This forearm of a 6 kg robot, 300 a year, joins a hub to the wrist and houses two motors amid paint mist. From the wrist centre, the hub's face lies 456 mm back, with an 83.95 mm pilot 4 mm long, twelve M4 screws on a 102 mm circle from 15° and a 6 mm pin hole 49 mm above the axis; the wrist, 66 mm wide, 78 mm across and with a nose 90 mm long, bends ±130° between a reducer and a bearing cap, each with a 62 mm pilot and eight M3 screws on a 69 mm circle, seated 43 mm from the middle. Motors 40 mm square and 92 mm long lie across at 168 mm, fixed on the bearing cap's side (+x), and at 228 mm, fixed on the reducer's side (-x), on mounts with four M4 at 28 × 59 mm on those seats' planes; belts run outside them to 61 mm, under flat covers, four cables are clipped by an M4 screw 136 mm back and 19 mm low, and lifting bends the root with 210 N m. To set the axes' zeros, a 3 mm gauge pin passes through the cheek on the cap's side, 34.5 mm above the wrist's axis, and a 4 mm gauge key enters a notch in the root's edge at +x.

A fork, a closed box and a round root have to become one stiff piece, so it is cast in A356 round a single core that also forms the fork, and treated to T6. The walls are about 6 mm and the cheeks 8 mm, but beside the belt pockets the flanks are solid bars of about 26 × 20 mm, from the wrist's seats to 272 mm back. Behind them the flanks are 12 mm thick, too thin for the root flange to feed the bars through, so the foundry must give the bars feeders or chills of their own. At the root, a 112 mm tube with a 6 mm wall has a section modulus of 50,000 mm³, so 210 N m makes about 4 MPa; stiffness and sound casting rule, not strength.

The fork is 70 mm wide, 2 mm clear of the wrist on each side, and runs 92 mm back. At 130° the nose reaches back only 77 mm. Both 62 mm seats are bored in one pass, so that reducer and bearing share an axis.

Each flank has a belt pocket down to the 43 mm plane and a cover face at 61 mm. The motors are longer than the fork is wide, so both cheeks have a window, and each motor's end passes through the far one. A wedge inside one flank lets the thick root flange feed it in the mould. A rib takes the cable clip.

Six of the twelve M4 cover holes in each flank lie more than 272 mm back, where the flank is 12 mm thick. With 8.5 mm of thread, the drill's point would stop 0.4 mm from the room, less than a core may shift, and a hole that breaks through lets mist in along the thread. So all twelve have 7 mm of thread and 9.1 mm of drilling, which with the 1 mm point leaves 1.9 mm; the screws enter by 6.4 mm.

CAD program (FreeCAD, mm):

```python
"""Forearm. Origin: the wrist's centre; y runs back to the hub, z up.

J5 is the wrist's bend, with its reducer, belt and motor mount on the -x flank; J6 is the tool's turn, with its belt and motor mount on the +x flank.
"""

import math
import FreeCAD as App
import Part
from FreeCAD import Vector


def disc(d, centre=(0, 0)):
    return [(*centre, d / 2)]


def oblong(u0, u1, v0, v1, r):
    return [(u0 + r, v0 + r, r), (u1 - r, v0 + r, r), (u1 - r, v1 - r, r), (u0 + r, v1 - r, r)]


def grown(shape, by):
    return [(u, v, r + by) for u, v, r in shape]


def polar(r, angle, centre=(0, 0)):
    return centre[0] + r * math.cos(math.radians(angle)), centre[1] + r * math.sin(math.radians(angle))


def ring(pcd, count, first=0, centre=(0, 0)):
    return [polar(pcd / 2, first + 360 * k / count, centre) for k in range(count)]


def grid(us, vs):
    return [(u, v) for u in us for v in vs]


def both(size, middle=0):
    return middle - size, middle + size


DRAFT = 1.5
STOCK = 3
LEAD = 0.5
OVER = 1
PITCH = {3: 0.5, 4: 0.7}
TAP_DRILL = {3: 2.5, 4: 3.3}
MARK, MARK_DEPTH, ZERO_PIN = 4, 3, 3  # at an axis's zero a gauge key enters a notch on each side of the joint; J5 takes a gauge pin
BELT_PITCH = 3
DOWEL = 6
DOWEL_LENGTH = 16
CLIP_LINING = 2.5
FOREARM_CLIP_AT = (0, 136, -38)
HUB_PILOT = 84
HUB_PCD = 102
ROOT_Y, ROOT_D = 456, 112
FOREARM = [(0, 0, 48), (150, -38, 20), (ROOT_Y, -38, 20), (ROOT_Y, 38, 20), (150, 38, 20)]
FOREARM_HALF, FOREARM_EDGE, FOREARM_WALL, FORK_HALF, FORK_END = 61, 12, 6, 35, 92
FEED_PAD = [(-FOREARM_HALF, ROOT_Y - 42, 1), (-50, ROOT_Y - 42, 1), (-42, ROOT_Y - 16, 1), (-FOREARM_HALF, ROOT_Y - 16, 1)]  # a wedge inside the J5 flank, by which the root flange feeds it in the mould
FEED_PAD_WIDTH = 28
ROOT_SWELL = [(ROOT_D / 2, 446, 60), (66, 400, 200), (90, 310)]  # radius, y, blend
SIDE_COVER = [(0, 0, 47.5), (150, -31, 20), (150, 31, 20)]  # its end round the wrist
MIDDLE_BOLTS = grid((146,), both(44))
SIDE_BOLTS = [*grid((80, 216, 286), both(43)), *grid((346,), both(42)), *grid((372,), both(20))]  # 70 apart at most
TIP_BOLTS = [polar(42.5, angle) for angle in (70, 145, 215, 290)]  # M3, on the land round the pulley
CHEEK, BELT_WAY, MOTOR_BAY, MOTOR_WINDOW = 43, 29, oblong(137, 262, -37, 37, 8), oblong(112, 284, -23, 23, 6)  # the window leaves finger room at the plugs
WRIST_TEETH = 48
J5_BELT_TEETH = 200
J6_BELT_TEETH = 160
MOUNT_BOLTS = grid(both(14), both(29.5))
UNIT_D, UNIT_FLANGE_D, UNIT_PCD = 62, 76, 69  # size 17 flat strain-wave units
J5_ZERO = [(0, UNIT_PCD / 2)]


def pitch_radius(teeth):
    return teeth * BELT_PITCH / math.tau


def belt_span(belt_teeth, large, small):
    """The distance between two pulleys that a belt of so many teeth sets."""
    free = (belt_teeth - (large + small) / 2) * BELT_PITCH
    return (free + math.sqrt(free ** 2 - 8 * (pitch_radius(large) - pitch_radius(small)) ** 2)) / 4


J5_MOTOR_Y = belt_span(J5_BELT_TEETH, WRIST_TEETH, WRIST_TEETH)
J6_MOTOR_Y = belt_span(J6_BELT_TEETH, WRIST_TEETH, WRIST_TEETH)
AXES = {"X": Vector(1, 0, 0), "Y": Vector(0, 1, 0), "Z": Vector(0, 0, 1)}


def spot(axis, at, u=0, v=0):
    """The point at a place along an axis; u and v are the other two coordinates, in the order x, y, z."""
    return Vector(*{"X": (at, u, v), "Y": (u, at, v), "Z": (u, v, at)}[axis])


def corners(shape):
    """For each circle of an outline: where its arc begins, its middle and its end."""
    normals = [math.atan2(v1 - v0, u1 - u0) - math.acos((r0 - r1) / math.hypot(u1 - u0, v1 - v0))
               for (u0, v0, r0), (u1, v1, r1) in zip(shape, [*shape[1:], shape[0]])]
    arcs = []
    for k, (u, v, r) in enumerate(shape):
        start, end = normals[k - 1], normals[k]
        sweep = (end - start) % math.tau
        arcs.append([polar(r, math.degrees(start + sweep * share), (u, v)) for share in (0, 0.5, 1)])
    return arcs


def outline(axis, at, shape):
    if len(shape) == 1:
        (u, v, r), = shape
        return Part.Wire([Part.Circle(spot(axis, at, u, v), AXES[axis], r).toShape()])
    arcs = [[spot(axis, at, *p) for p in arc] for arc in corners(shape)]
    edges = []
    for arc, following in zip(arcs, [*arcs[1:], arcs[0]]):
        edges.append(Part.Arc(*arc).toShape())
        edges.append(Part.LineSegment(arc[2], following[0]).toShape())
    return Part.Wire(edges)


def prism(axis, shape, start, end, taper=0):
    """An outline extruded from start to end, with draft."""
    base = outline(axis, start, shape)
    if taper:
        inset = abs(end - start) * math.tan(math.radians(taper))
        return Part.makeLoft([base, outline(axis, end, grown(shape, -inset))], True, True)
    return Part.Face(base).extrude(AXES[axis] * (end - start))


def parted(shape, half, edge=0):
    """A prism along x that is drafted both ways from its parting, with rounded far edges."""
    halves = []
    for end in both(half):
        solid = prism("X", shape, 0, end, DRAFT)
        if edge:
            solid = solid.makeFillet(edge, [e for e in solid.Edges if abs(e.CenterOfMass.x - end) < 1e-3])
        halves.append(solid)
    return halves[0].fuse(halves[1]).removeSplitter()


def blend(before, corner, after, radius):
    """The start, middle and end of the arc that rounds a corner."""
    a, b = (before - corner).normalize(), (after - corner).normalize()
    half = a.getAngle(b) / 2
    reach = radius / math.tan(half)
    middle = corner + (a + b).normalize() * (radius / math.sin(half) - radius)
    return [corner + a * reach, middle, corner + b * reach]


def turned(profile):
    """A profile of points (radius, y) revolved about y; a third number rounds that corner."""
    points = [spot("Y", p[1], p[0]) for p in profile]
    runs = []
    for k, p in enumerate(profile):
        if len(p) == 3:
            runs.append(blend(points[k - 1], points[k], points[(k + 1) % len(points)], p[2]))
        else:
            runs.append([points[k]])
    edges = []
    for run, following in zip(runs, [*runs[1:], runs[0]]):
        if len(run) == 3:
            edges.append(Part.Arc(*run).toShape())
        edges.append(Part.LineSegment(run[-1], following[0]).toShape())
    return Part.Face(Part.Wire(edges)).revolve(Vector(0, 0, 0), AXES["Y"], 360)


# A machined feature is a list of cutters. way: the way that its face looks ("+X"); at: where that face lies.

def sign(way):
    return 1 if way[0] == "+" else -1


def facing(way, at, shape, stock=4 * STOCK):
    """An open face: all stock above it goes."""
    return [prism(way[1], shape, at, at + sign(way) * stock)]


def pocket(way, at, shape, depth, lead=0):
    """A pocket, or a round seat with a lead-in."""
    cutters = [prism(way[1], shape, at, at - sign(way) * depth)]
    if lead:
        (u, v, r), = shape
        cutters.append(Part.makeCone(r + lead, r - lead, 2 * lead, spot(way[1], at, u, v), AXES[way[1]] * -sign(way)))
    return cutters


def holes(way, at, points, d, depth):
    return [Part.makeCylinder(d / 2, depth, spot(way[1], at, *p), AXES[way[1]] * -sign(way)) for p in points]


def tapped(way, at, points, size, depth, blind=True):
    if blind:
        return holes(way, at, points, size, depth) + holes(way, at, points, TAP_DRILL[size], depth + 3 * PITCH[size])
    return holes(way, at, points, size, depth + OVER)


def dowelled(way, at, points):
    return holes(way, at, points, DOWEL, DOWEL_LENGTH / 2 + 1 + 1)


def zero_mark(way, at, radii, angle, centre=(0, 0)):
    """One of an axis's two notches; it runs radially."""
    return pocket(way, at, [(*polar(r, angle, centre), MARK / 2) for r in radii], MARK_DEPTH)


def shifted(points, centre):
    return [(u + centre[0], v + centre[1]) for u, v in points]


# The wrist's P-clip: the bundle that it holds, how far from that its screw stands, and the screw
CLIP_BUNDLE, CLIP_REACH, CLIP_SCREW = 12, 19, 4
CLIP_RADIUS = CLIP_BUNDLE / 2 + CLIP_LINING
ROOT_BOLTS, ROOT_DOWEL = ring(HUB_PCD, 12, 15), [polar(HUB_PCD / 2 - 2, 90)]
UNIT_BOLTS = ring(UNIT_PCD, 8, 22.5)
SIDE_POCKETS = [disc(UNIT_FLANGE_D + 1), [(0, 0, BELT_WAY), (340, 0, BELT_WAY)], MOTOR_BAY]


def forearm_side(side, motor_y):
    """One flank: the cover's face, the belt's pocket, the cheek's bore and the motor mount's threads."""
    way = "+X" if side > 0 else "-X"
    return [
        facing(way, side * FOREARM_HALF, oblong(-55, ROOT_Y, -62, 62, 5)),
        *(pocket(way, side * FOREARM_HALF, shape, FOREARM_HALF - CHEEK) for shape in SIDE_POCKETS),
        pocket(way, side * CHEEK, disc(UNIT_D), CHEEK - FORK_HALF + OVER, LEAD),
        tapped(way, side * CHEEK, UNIT_BOLTS, 3, CHEEK - FORK_HALF, blind=False),
        tapped(way, side * CHEEK, shifted(MOUNT_BOLTS, (motor_y, 0)), 4, CHEEK - FORK_HALF, blind=False),
        tapped(way, side * FOREARM_HALF, SIDE_BOLTS + MIDDLE_BOLTS, 4, 7),  # behind the motor bay the flank is 12 thick: the drill's point stays 1.9 off the room
        tapped(way, side * FOREARM_HALF, TIP_BOLTS, 3, 8),
    ]


CLIP_TAP_AT, CLIP_TAP_DEPTH = (FOREARM_CLIP_AT[1], FOREARM_CLIP_AT[2] + CLIP_REACH), 12
FOREARM_CLIP_TAP = tapped("-X", CLIP_RADIUS, [CLIP_TAP_AT], CLIP_SCREW, CLIP_TAP_DEPTH, blind=False)  # in a rib on the floor
FOREARM_J5_SIDE = forearm_side(-1, J5_MOTOR_Y)
FOREARM_J6_SIDE = [*forearm_side(1, J6_MOTOR_Y), holes("+X", CHEEK, J5_ZERO, ZERO_PIN, CHEEK - FORK_HALF + OVER)]
FOREARM_ROOT = [facing("+Y", ROOT_Y, disc(ROOT_D + 4)), pocket("+Y", ROOT_Y, disc(HUB_PILOT), 5, LEAD), tapped("+Y", ROOT_Y, ROOT_BOLTS, 4, 11), dowelled("+Y", ROOT_Y, ROOT_DOWEL),
                zero_mark("+Y", ROOT_Y, both(2, ROOT_D / 2), 0)]


def forearm_body(wall=0):
    """The forearm's outside, round at its root and square further on; with wall, the room in it."""
    half, end = FOREARM_HALF + STOCK - 2.5 * wall, ROOT_Y + STOCK - 3.5 * wall
    swell = [(r - wall, *rest) for r, *rest in ROOT_SWELL if rest[0] < end]
    body = parted(grown(FOREARM, -wall), half, FOREARM_EDGE - wall)
    return body.common(turned([(0, end), (ROOT_D / 2 - wall, end), *swell, (swell[-1][0], -ROOT_D), (0, -ROOT_D)])).removeSplitter()


def forearm_skin():
    """The cheeks are filled out to the covers' outline, for the gaskets' land."""
    return forearm_body().fuse(parted(grown(SIDE_COVER, 2), FOREARM_HALF + STOCK)).removeSplitter()


def forearm_casting():
    bay_end, far = MOTOR_BAY[1][0] + 18, ROOT_D
    room = forearm_body(FOREARM_WALL)
    room = room.cut(prism("Y", disc(2 * far), -far, FORK_END + FOREARM_WALL + 1))
    for side in (-1, 1):
        room = room.cut(prism("X", oblong(0, bay_end, -far, far, 1), side * FORK_HALF, side * far))
    openings = [prism("X", grown(shape, -2), side * (FOREARM_HALF + STOCK), side * (CHEEK + STOCK), 2 * DRAFT)
                for side in (-1, 1) for shape in SIDE_POCKETS]
    openings += [
        prism("X", oblong(ROOT_Y - 80, ROOT_Y - 42, -20, 20, 8), *both(FOREARM_HALF - FOREARM_WALL)),
        prism("X", MOTOR_WINDOW, *both(CHEEK + 2 * STOCK)),
        prism("X", disc(UNIT_D - 2 * STOCK), *both(CHEEK + 2 * STOCK)),
        prism("Z", oblong(*both(FORK_HALF), -far, FORK_END, 16), -far, far),
        prism("Y", disc(HUB_PILOT - 2 * STOCK), ROOT_Y - 30, ROOT_Y + 2 * STOCK),
    ]
    for opening in openings:
        room = room.fuse(opening).removeSplitter()
    room = room.cut(prism("Z", FEED_PAD, *both(FEED_PAD_WIDTH / 2)))
    y, z = CLIP_TAP_AT
    room = room.cut(prism("X", [(y, -far, 6), (y, z, 6)], CLIP_RADIUS, CLIP_RADIUS + CLIP_TAP_DEPTH))
    return forearm_skin().cut(room).removeSplitter()


forearm = forearm_casting()
for setup in (FOREARM_J5_SIDE, FOREARM_J6_SIDE, FOREARM_ROOT, [FOREARM_CLIP_TAP]):
    for cutters in setup:
        forearm = forearm.cut(cutters).removeSplitter()

result = forearm
Part.show(result)
```
